- Carries 200 A from a brass post clamp to a circuit board, at no more than 4 A/mm², and carries the whole module's weight and knocks.
- Datum: a peg under the clamp's tail, up to 3.8 mm in diameter and 2.5 mm long, pointing down onto the bar's flat top face. "Forward" is away from the post.
- The tail is silver-brazed to that face. Its shoulder lies 6.6 mm behind the peg, 20° off square, with the left side further back.
- A resistor strip 11 mm wide and 1.4 mm thick, with a 3.4 mm hole, is welded on the same face: 19.8 forward, 3.5 right.
- The board stands upright 29.5 forward, on two M5 press-in studs 3 right, 24 and 50 below the top face.
- Another conductor begins 14 mm to the left.
- Loads in the flat part: 7.2 N m bending it down, and 16 N m about a vertical axis.
- 200,000 a year; plastic is moulded round it.

The section comes first: 20 x 4 mm gives 2.5 A/mm², and 3.3 beside a 5 mm stud hole. Bending gives 7,200 / 53 = 135 MPa, and the torque on edge 16,000 / 267 = 60 MPa. Ordinary copper softened by brazing would not stand the first, so I take CuCr1Zr, which keeps more of its strength through a short heating.

The bar is one strip with one right-angle bend, at an inside radius of 4 mm, equal to its thickness. It needs no side trimming: strip of the bar's own width is pierced, bent and cut off in a progressive die, with little scrap of a dear alloy.

The end is cut at 20° to lie along the clamp's shoulder. A 4 mm hole takes the peg, with a gap for braze. For the resistor I half-shear a pip 3.2 mm in diameter and 1.4 mm high, which fills the strip's hole and locates it for welding without another part.

The model, in build123d:

```python
"""Battery bar.

x runs down, y to the left and z forward; the peg's axis meets the flat top face at (19, 45, -18).
"""

from math import radians, tan
from build123d import *

WALL = 2
WIDTH = 90
MID = WIDTH / 2
LOW_Z = 17.5
BAR_T = 4
BAR_W = 20
BEND_R = 4
BAR_X0 = 19
BAR_X1 = 82
BATTERY_END_Z = -24.5
END_SLANT = 20
BAR_TOP = LOW_Z - WALL
BAR_Z = BAR_TOP - BAR_T
BEND_X, BEND_Z = BAR_X0 + BAR_T + BEND_R, BAR_Z - BEND_R
STRIP_T = 1.4
STRIP_Z = 1.8
BATTERY_PIP_Y = 41.5
PIP_D = 3.2
BOARD_STUD_D = 5
BOARD_STUD_XS = (43, 69)
BOARD_STUD_OFFSET = 3
BATTERY_STUDS = [(x, MID - BOARD_STUD_OFFSET) for x in BOARD_STUD_XS]
PEG_Z = -18
PEG_HOLE = 4
UPRIGHT = Rot(0, -90, 0)
ON = (Align.CENTER, Align.CENTER, Align.MIN)


def span(u0, u1, v0, v1, r=0):
    """A rectangle given by its edges."""
    with BuildSketch(mode=Mode.PRIVATE) as outline:
        with Locations(((u0 + u1) / 2, (v0 + v1) / 2)):
            RectangleRounded(u1 - u0, v1 - v0, r) if r else Rectangle(u1 - u0, v1 - v0)
    return outline.sketch


def figure(*corners):
    """A polygon; a third number rounds its corner."""
    with BuildSketch(mode=Mode.PRIVATE) as outline:
        Polygon(*[c[:2] for c in corners], align=None)
        for u, v, r in (c for c in corners if len(c) == 3):
            fillet(outline.vertices().sort_by_distance((u, v, 0))[0], r)
    return outline.sketch


def bent_bar(y, leg, studs, pip_y):
    """A bar with that short leg, holes for the board's studs, and a half-sheared pip that locates a resistor strip."""
    with BuildPart(mode=Mode.PRIVATE) as bar:
        section = (Plane.YZ.offset(BEND_X) * span(y - BAR_W / 2, y + BAR_W / 2, BAR_Z, BAR_TOP)).face()
        extrude(section, BAR_X1 - BEND_X)
        with Locations(studs):
            Hole(BOARD_STUD_D / 2)
        revolve(section, Axis((BEND_X, 0, BEND_Z), (0, -1, 0)), 90)
        extrude(Plane.YZ.offset(BAR_X0) * leg, BAR_T)
        for x, mode in ((BAR_X0, Mode.ADD), (BAR_X0 + BAR_T, Mode.SUBTRACT)):
            with Locations(Pos(x, pip_y, STRIP_Z) * UPRIGHT):
                Cylinder(PIP_D / 2, STRIP_T, align=ON, mode=mode)
    return bar.part


def battery_leg():
    """The battery bar's short leg (y, z), with a slanted end under the clamp's tail."""
    y0, y1, rise = MID - BAR_W / 2, MID + BAR_W / 2, BAR_W / 2 * tan(radians(END_SLANT))
    return figure((y0, BATTERY_END_Z + rise), (y1, BATTERY_END_Z - rise), (y1, BEND_Z), (y0, BEND_Z))


with BuildPart() as bar:
    add(bent_bar(MID, battery_leg(), BATTERY_STUDS, BATTERY_PIP_Y))
    with Locations(Pos(BAR_X0, MID, PEG_Z) * UPRIGHT):
        Hole(PEG_HOLE / 2)

result = bar.part
```
